- Job: a fixed guide in a packaging cell. A card tray slides past it and it turns one open end flap against the tray's end.
- Flap: 22 mm wide, standing straight out from the tray's end face.
- Datum: the tray's end face and the flap's fold line.
- Support: a post 20 mm thick, its near face 35 mm outside the end face. A 6.1 mm bore runs through it, square to the end face, with its axis 7 mm outside the tray's height, beyond the fold line. The post clamps what is in the bore at any angle.
- The guide runs downstream from the bore, crosses the level of the fold line and finishes close to the end face without touching it.
- Room: at the upper flap a moving presser begins 83.5 mm downstream of the bore axis. A notch in its edge, from 1 to 13 mm past the fold line, gives room up to 115 mm.
- Load: 5 N at the free end, 10 trays a minute, dry room.
- One shape must serve upper and lower flaps at both tray ends: 40 a year.

The bore suggests a 6 mm rod, and one bend makes the whole guide. Stainless steel 304 needs no coating that card would rub off.

The 36 mm stem fills the 20 mm post and puts the corner 19 mm from the tray's end, just inside the flap's 22 mm edge. The bend turns 82°, not 90°, so the 112 mm working leg closes in by 112 x sin 8° = 15.6 mm. Its surface ends 0.4 mm from the end face. A bend 1° short would carry the end 1.9 mm further in, onto the tray, so slide the stem in the bore to set this gap before clamping. It reaches 110 mm downstream, inside the 115 allowed.

Clamped with the leg sloping 8°, it starts 7 mm outside the fold line and ends 8 mm past it. At the upper flap its axis enters the presser's notch 83.5 x tan 8° - 7 = 4.7 mm past the fold line, so the 3 mm radius clears the notch's near edge by 0.7 mm. Half a degree less slope uses that up: set the 8° with a gauge. The rod lies in one plane, so the same piece, turned over, suits all four places.

At 5 N the bend sees 5 x 111 / 21.2 = 26 MPa. The 10 mm centre-line radius leaves 27 mm of the stem straight, enough for the post.

CAD program (OpenSCAD, mm):

```openscad
// Flap plough. A bent rod, its stem along -y. Set on a slant, it turns a flap over as the tray passes.
//
// The origin is the centre line's corner before rounding: 19 outside the tray's end face and 7 outside the fold line.
// +y points at the tray, and +x downstream along the slant.

$fn = 96;

PLOUGH_D = 6;
PLOUGH_STEM = 36;
PLOUGH_L = 112;
PLOUGH_BEND = 82;
PLOUGH_R = 10;

eps = 0.01;
setback = PLOUGH_R * tan(PLOUGH_BEND / 2);  // from the corner to each end of the bend

module rod(length) {
    cylinder(h = length, d = PLOUGH_D);
}

module stem() {
    translate([0, -PLOUGH_STEM, 0])
        rotate([-90, 0, 0])
            rod(PLOUGH_STEM - setback + eps);
}

module bend() {
    translate([PLOUGH_R, -setback, 0])
        rotate([0, 0, 180 - PLOUGH_BEND])
            rotate_extrude(angle = PLOUGH_BEND)
                translate([PLOUGH_R, 0])
                    circle(d = PLOUGH_D);
}

module arm() {
    rotate([0, 0, 90 - PLOUGH_BEND])
        translate([setback - eps, 0, 0])
            rotate([0, 90, 0])
                rod(PLOUGH_L - setback + eps);
}

union() {
    stem();
    bend();
    arm();
}
```
